On each charge a station's sprung contact closes on a bronze strip at the left of the mower's nose. This part holds the strip. Datum: ground under the rear axle; X forward, Y left, Z up, mm.

The strip is 0.8 thick and 62 long, and stands 3 mm out. Two barbed tongues, 6.3 wide and 38 apart, reach inward through the holder and take the cable tabs behind it. At mid-length its inner edge lies at X 444, Y 62.2, Z 245.4. Toward the nose it falls by 4° and draws in by 3.6°.

The nose panel leaves a notch that starts at X 399.7, Y 43.7 and Z 238 and is open outward, ahead and above. Inboard it has two bosses for 2.9 screws, with lower faces at Z 240.3, at (414, 33) and (452, 33).

42 V, 7 A. Rain, sun and a sideways wipe at every docking. 4,000 a year.

The holder must insulate, stand the sun and grip the strip without screws. I mould it in flame-retardant ASA as a shell with 2 mm walls, 1.4 mm at the bevel of its front end, open on the inboard side, where the cable tabs need room. Plain ASA burns on once lit, and the strip carries 7 A with nobody near. So the grade is one that stands the sun and has a glow-wire flammability index of 850 °C at 2 mm, the thickness of the wall that grips the strip.

It runs from X 400 to 484 and tapers with the strip. The outer face has a flat band 5 mm high for the strip to stand on. Two slots, 6.24 × 0.76 mm, are slightly smaller than the tongues, so these press in and their barbs catch behind the wall.

I draw the mould sideways. Then the slots, the hollow and the screw slots all lie nearly in the direction of the pull, and no slide is needed. The front end face, at X 484, runs 11 mm along the pull and would scrape on the mould if it stood square. So it leans by 0.7°, as the rear face does, and draws back 0.13 mm over that depth.

Two flaps, 2 mm thick, reach inboard under the panel's bosses. Their screw slots are open at the end, so the holder slides in from the side. All faces stay 0.3 mm off the notch.

CAD program (build123d, mm):

```python
"""Left contact holder, in flame-retardant ASA with a glow-wire flammability index of 850 °C."""

import math
from functools import cache
from build123d import *

FAR = 700  # beyond the mower, for cutters


def rounded_corners(points, grow):
    """Each corner of an outline that is moved outward by grow: its place, its radius, the ways in and out, and the angle between them."""
    corners = [Vector(p[0], p[1]) for p in points]
    turn = math.copysign(1, sum(a.cross(b).Z for a, b in zip(corners, corners[1:] + corners[:1])))
    for k, p in enumerate(corners):
        come, go = (p - corners[k - 1]).normalized(), (corners[(k + 1) % len(corners)] - p).normalized()
        bend = math.atan2(come.cross(go).Z, come.dot(go))
        out = Vector(come.Y + go.Y, -come.X - go.X).normalized() * turn
        p += out * (grow / math.cos(bend / 2))
        radius = points[k][2] if len(points[k]) > 2 and abs(bend) > 0.01 else 0
        yield p, radius and max(radius + grow * turn * math.copysign(1, bend), 0.3), come, go, bend


def outline(points, grow=0):
    """A closed outline through (u, v) or (u, v, corner radius), moved outward by grow."""
    marks = []
    for p, radius, come, go, bend in rounded_corners(points, grow):
        back = radius * math.tan(abs(bend) / 2)
        marks.append((p - come * back, p + (go - come).normalized() * (radius / math.cos(bend / 2) - radius), p + go * back) if radius else (p,))
    edges = []
    for mark, nxt in zip(marks, marks[1:] + marks[:1]):
        edges += [Edge.make_three_point_arc(*mark)] if len(mark) == 3 else []
        edges += [Edge.make_line(mark[-1], nxt[0])] if (mark[-1] - nxt[0]).length > 1e-4 else []
    return Wire(edges)


def box_plan(x0, x1, y0, y1, radius=0):
    return [(x0, y0, radius), (x1, y0, radius), (x1, y1, radius), (x0, y1, radius)]


def prism(points, z0=-FAR, z1=FAR, grow=0, draft=0):
    """A plan outline from z0 to z1; with draft it narrows toward z1."""
    if draft:
        return Solid.make_loft([Pos(0, 0, z0) * outline(points, grow), Pos(0, 0, z1) * outline(points, grow - abs(z1 - z0) * math.tan(math.radians(draft)))], ruled=True)
    return Solid.extrude(Pos(0, 0, z0) * Face(outline(points, grow)), (0, 0, z1 - z0))


def side_prism(points, y0=-FAR, y1=FAR, grow=0, draft=0):
    """An (x, z) outline from y0 to y1."""
    return Plane.XZ * prism(points, -y0, -y1, grow, draft)


def cut(*tools):
    add(list(tools), mode=Mode.SUBTRACT)


HOLDER_SCREWS, HOLDER_Z, HOLDER_Y, HOLDER_X = [(414, 33), (452, 33)], 238.3, 44, 400
HOLDER_ROWS = [(HOLDER_X, 65, 248.5, 255), (479, 60, 243, 249)]  # x, edge, height of the contact, top
CONTACT_THICK = 0.8
CONTACT_X = 444
TONGUE_PITCH = 38


def contact_place(side):
    """The contact's frame: x along its edge, y outward, from the holder's outer face."""
    a, b = (Vector(x, side * y, z) for x, y, z, _ in HOLDER_ROWS)
    along = (b - a).normalized()
    return Plane(a + (b - a) * ((CONTACT_X - a.X) / (b.X - a.X)), x_dir=along, z_dir=along.cross(Vector(0, side, 0))).location


@cache
def make_left_contact_holder():
    def section(x, edge, mid, top, wall=0):
        points = [(HOLDER_Y - 2 * wall, HOLDER_Z), (edge - 9, HOLDER_Z), (edge, mid - 2.5), (edge, mid + 2.5), (HOLDER_Y + 5, top - 0.4), (HOLDER_Y - 2 * wall, top)]
        return Plane.YZ.offset(x) * outline(points, -wall)

    rear, front = HOLDER_ROWS
    drawn = lambda wall, end: side_prism(box_plan(HOLDER_X + wall, end, HOLDER_Z + wall, 270), HOLDER_Y, 80, 0.001, 0.7)
    with BuildPart() as p:
        add(Solid.make_loft([section(*rear), section(*front), section(front[0] + 5, front[1] - 5, front[2] - 1, front[3] - 3)], ruled=True) & drawn(0, front[0] + 4.99))  # just short of the loft's end, so that the whole end face has draft
        cut(Solid.make_loft([section(*rear, 2), section(*front, 2), section(front[0] + 3, front[1] - 3, front[2] - 0.6, front[3] - 1.8, 2)], ruled=True) & drawn(2, front[0] + 2.9))
        add([side_prism(box_plan(x - 6, x + 6, HOLDER_Z, HOLDER_Z + 2), HOLDER_Y, y - 4, 0.1, 0.55) for x, y in HOLDER_SCREWS])
        cut(*(prism([(x - 1.7, y - 5), (x + 1.7, y - 5), (x + 1.6, y + 1.6), (x - 1.6, y + 1.6)], 230, 245) for x, y in HOLDER_SCREWS))
        slot = [prism(box_plan(k * TONGUE_PITCH / 2 - 3.12, k * TONGUE_PITCH / 2 + 3.12, -6, 1), 0.02 - CONTACT_THICK / 2, CONTACT_THICK / 2 - 0.02) for k in (1, -1)]
        cut(*(contact_place(1) * s for s in slot))
    return p.part


result = make_left_contact_holder()
```
